Where the right arm of our reception robot leaves the body, the shaft and its opening show, and a child could poke a finger in. Please close that place with a dark cover. It stays still while the arm swings from 20 degrees back to 100 forward.

Measure outward from the robot's centre plane, along the shoulder axis. The body's side panel is a hollow-curved ABS shell, about 165 mm out at the axis, with a 30 mm hole for the 20 mm shaft. From 198 mm outward the shaft carries a turning hub, 32 mm in diameter. The arm's own cover begins about 217 mm out and sweeps past.

It carries no load beyond a knock. We need one a year, and its look matters: it sits at eye level for a seated visitor.

One face has to follow a double-curved panel, and only one piece is wanted. Sintered PA12 gives that shape without a mould, and in black it needs no paint.

The body is a drop-shaped block that tapers outward. Its inner end is cut to the panel's surface less a 0.1 mm glue line, so it is bonded on with no screw in sight. It ends 200 mm from the centre plane, 2 mm past the start of the hub, which closes the view of the shaft. The arm's cover still passes 17 mm away.

A 36 mm bore runs right through. That leaves 2 mm all round the turning hub, too little for a finger, and 4 mm of wall at the outer end. Below the bore the drop is solid and runs down along the panel.

CAD program (CadQuery, mm):

```python
"""Right shoulder gaiter."""

import math
import cadquery as cq

WALL = 3
BOND = 0.1  # glue line
CROWN_X = 200
CHEST_ROWS = ((8, 1216, 0, -55), (-28, 1211, 0, -55), (-72, 1196, 5, -53), (-116, 1167, 22, -42), (-157, 1124, 36, -26), (-191, 1062, 42, -12), (-209, 985, 40, -4),
              (-219, 892, 37, 0), (-229, 795, 43, 0), (-238, 700, 60, 0), (-242, 610, 82, 0), (-239, 520, 94, 0), (-228, 425, 96, 0))
BACK_ROWS = ((-28, 1216, 0, -55), (8, 1211, 0, -55), (48, 1199, -6, -53), (86, 1173, -18, -42), (118, 1128, -28, -25), (138, 1064, -32, -10), (143, 985, -32, 0),
             (134, 900, -36, 10), (111, 820, -44, 24), (76, 752, -44, 44), (30, 703, -24, 66), (-32, 668, 0, 80))
CHEST_EDGE = ((156, 1240), (157, 1190), (168, 1150), (182, 1110), (195, 1054), (202, 980), (200, 890), (188, 795), (171, 700), (156, 629), (139, 570), (119, 530), (92, 496), (52, 469), (0, 459))
BACK_EDGE = ((156, 1240), (157, 1190), (166, 1150), (176, 1110), (184, 1054), (186, 980), (176, 890), (151, 800), (125, 745), (103, 700), (74, 640))
SIDE_ROWS = ((500, 0), (600, 8), (700, 18), (800, 28), (890, 32), (980, 31), (1054, 24), (1110, 13), (1150, 5))
SHOULDER_Y, SHOULDER_Z = 0, 1090
SPAR_X = 256
ARM_HUB = (32, 58, 50, 8)


def sin(a):
    return math.sin(math.radians(a))


def cos(a):
    return math.cos(math.radians(a))


def steps(a, b, count):
    return [a + (b - a) * k / count for k in range(count + 1)]


def root(f, a, b):
    """Where f changes its sign between a and b."""
    low = f(a) < 0
    for _ in range(32):
        m = (a + b) / 2
        a, b = (m, b) if (f(m) < 0) == low else (a, m)
    return (a + b) / 2


def batten(rows):
    """A fair curve through the rows of a table: a function of the first column that gives the others."""
    keys, values = [r[0] for r in rows], [r[1:] for r in rows]
    h = [b - a for a, b in zip(keys, keys[1:])]
    bend = [[0.0] * len(values[0]) for _ in rows]
    for _ in range(40):
        for i in range(1, len(rows) - 1):
            bend[i] = [(6 * ((c - b) / h[i] - (b - a) / h[i - 1]) - h[i - 1] * p - h[i] * q) / (2 * (h[i - 1] + h[i])) for a, b, c, p, q in zip(*values[i - 1:i + 2], bend[i - 1], bend[i + 1])]

    def at(key):
        i = min(max(sum(k <= key for k in keys) - 1, 0), len(h) - 1)
        t = (key - keys[i]) / h[i]
        return [a + (b - a) * t - h[i] ** 2 / 6 * t * (1 - t) * ((2 - t) * p + (1 + t) * q) for a, b, p, q in zip(values[i], values[i + 1], bend[i], bend[i + 1])]
    return at


def under(skin, u, v, depth):
    """The point that lies depth under a skin."""
    e = 0.01
    along, across = (cq.Vector(*skin(u + du, v + dv)) - cq.Vector(*skin(u - du, v - dv)) for du, dv in ((e, 0), (0, e)))
    return cq.Vector(*skin(u, v)) - along.normalized().cross(across.normalized()).normalized() * depth


def net(skin, depth):
    us, vs = SPANS[skin]
    return [[under(skin, u, v, depth) for u in us] for v in vs]


def surface(rows):
    return cq.Face.makeSplineApprox(rows, tol=0.03, minDeg=3, maxDeg=3)


def slab(upper, lower):
    """The solid between two nets of points."""
    a, b = surface(upper), surface(lower)
    rims = [cq.Face.makeRuledSurface(p, q) for p, q in zip(a.Edges(), b.Edges())]
    return cq.Solid.makeSolid(cq.Shell.makeShell([a, b, *rims])).fix()


def sheet(skin, top=0, bottom=WALL):
    """The formed sheet of a skin, before it is trimmed."""
    return slab(net(skin, top), net(skin, bottom))


def crowned(line, x, v):
    y, z, fall_y, fall_z = line(v)
    out = (x / CROWN_X) ** 2
    return x, y + fall_y * (out + 2 * out * out) / 3, z + fall_z * out


def on_torso(rows, x, z):
    """The point of the chest or back at x and z."""
    line = batten([(k, *r) for k, r in enumerate(rows)])
    return cq.Vector(*crowned(line, x, root(lambda v: crowned(line, x, v)[2] - z, 0, len(rows) - 1)))


def edge_line(edge):
    """An edge table as a function of the distance along it, and its length."""
    run = [0]
    for a, b in zip(edge, edge[1:]):
        run.append(run[-1] + math.dist(a, b))
    return batten([(s, *p) for s, p in zip(run, edge)]), run[-1]


def half_width(edge, z):
    line, length = edge_line(edge)
    return line(root(lambda s: line(s)[1] - z, 0, length))[0]


def side_rows():
    """The side panel's sections: it spans from the chest's edge to the back's."""
    rows = []
    for z, hollow in SIDE_ROWS:
        front = on_torso(CHEST_ROWS, half_width(CHEST_EDGE, z), z)
        rear = on_torso(BACK_ROWS, half_width(BACK_EDGE, max(z, 800)), max(z, 800)) - cq.Vector(0.55 * max(800 - z, 0), 0, 0)
        rows.append((z, front.x, front.y, rear.x, rear.y, hollow))
    top = CHEST_EDGE[1][0]
    return (*rows, (1195, top - 2, rows[-1][2] + 25, top - 2, rows[-1][4] - 25, 0))


side_line = batten(side_rows())


def side_skin(w, z):
    x0, y0, x1, y1, hollow = side_line(z)
    return x0 + (x1 - x0) * w - hollow * math.exp(-((w - 0.5) / 0.34) ** 4), y0 + (y1 - y0) * w, z


SPANS = {side_skin: (steps(-0.1, 1.1, 36), steps(505, 1190, 30))}
FAR = 600


def link(plane, a, ra, b, rb):
    """Two circles and their common tangents."""
    way, spread = math.degrees(math.atan2(b[1] - a[1], b[0] - a[0])), math.degrees(math.acos((ra - rb) / math.dist(a, b)))
    on = lambda c, r, t: (c[0] + r * cos(way + t), c[1] + r * sin(way + t))
    return (
        plane.moveTo(*on(a, ra, spread))
        .threePointArc(on(a, ra, 180), on(a, ra, -spread))
        .lineTo(*on(b, rb, -spread))
        .threePointArc(on(b, rb, 0), on(b, rb, spread))
        .close()
    )


def make_left_shoulder_gaiter():
    end = SPAR_X - ARM_HUB[1] + 2
    sections = [
        link(cq.Workplane("YZ", origin=(x, 0, 0)), (SHOULDER_Y - rise / 2, SHOULDER_Z + rise / 2), r + 2, (SHOULDER_Y + rise, SHOULDER_Z - drop), tip).val()
        for x, rise, r, drop, tip in ((150, 12, 26, 96, 6), (176, 8, 23, 70, 5), (end, 0, 20, 34, 8))
    ]
    bore = cq.Workplane("YZ").center(SHOULDER_Y, SHOULDER_Z).circle((ARM_HUB[0] + 4) / 2).extrude(FAR)
    return (
        cq.Workplane(obj=cq.Solid.makeLoft(sections, True))
        .cut(cq.Workplane(obj=sheet(side_skin, -BOND, WALL)))
        .solids(">X")
        .cut(bore)
    )


result = make_left_shoulder_gaiter().mirror("YZ")
```
